Dust must be kept out of the lower bearing of a fan motor. The bearing lies at the end of a round well in the resin base, and this part closes the well. Depths are from the well's mouth.

- Well: 13.1 mm across at the mouth, 12.9 mm at 4.2 mm, where the end of a brass tube forms the bottom. The tube's bore there is 9.6 mm with its chamfer.
- Turning inside the well: a shaft end at depth 2.0, which can come out to 1.2, and a clip that sweeps 8.2 mm across between depths 2.5 and 3.7.
- A label is stuck over the mouth, so nothing may stand out.
- It goes in after shaft and clip, by hand, without glue, and must stay in by itself.
- -10 to +70 °C, traces of bearing grease.
- 200,000 a year.

A part that holds itself in a slightly tapered resin hole should be elastic. NBR rubber withstands the grease, and compression moulding suits such a plain cup.

It is 13.6 mm across, so the well squeezes it by 0.5 to 0.7 mm and friction keeps it in. At 4.2 mm high it reaches from the tube's end to the mouth and lies flush under the label. A 0.5 mm chamfer on the leading edge starts it in the hole.

Inside, the bore is 10 mm. Pressed in, the rubber can close it to about 9 mm, which still clears the clip's 8.2 mm. The floor is 0.8 mm thick: the shaft's end stays 1.2 mm away from it in running and 0.4 mm when the rotor is pushed in.

CAD program (CadQuery, mm):

```python
"""Rear cap."""

import cadquery as cq

WELL_R = 6.5
LABEL_RECESS = 0.3
TUBE_Z = 4.5
CAP_WALL, CAP_FLOOR, CAP_SQUEEZE = 1.5, 0.8, 0.3

height = TUBE_Z - LABEL_RECESS
result = (
    cq.Workplane("XY")
    .circle(WELL_R + CAP_SQUEEZE)
    .extrude(height)
    .faces(">Z")
    .edges()
    .chamfer(0.5)
    .faces(">Z")
    .workplane()
    .hole(2 * (WELL_R - CAP_WALL), height - CAP_FLOOR)
)
```
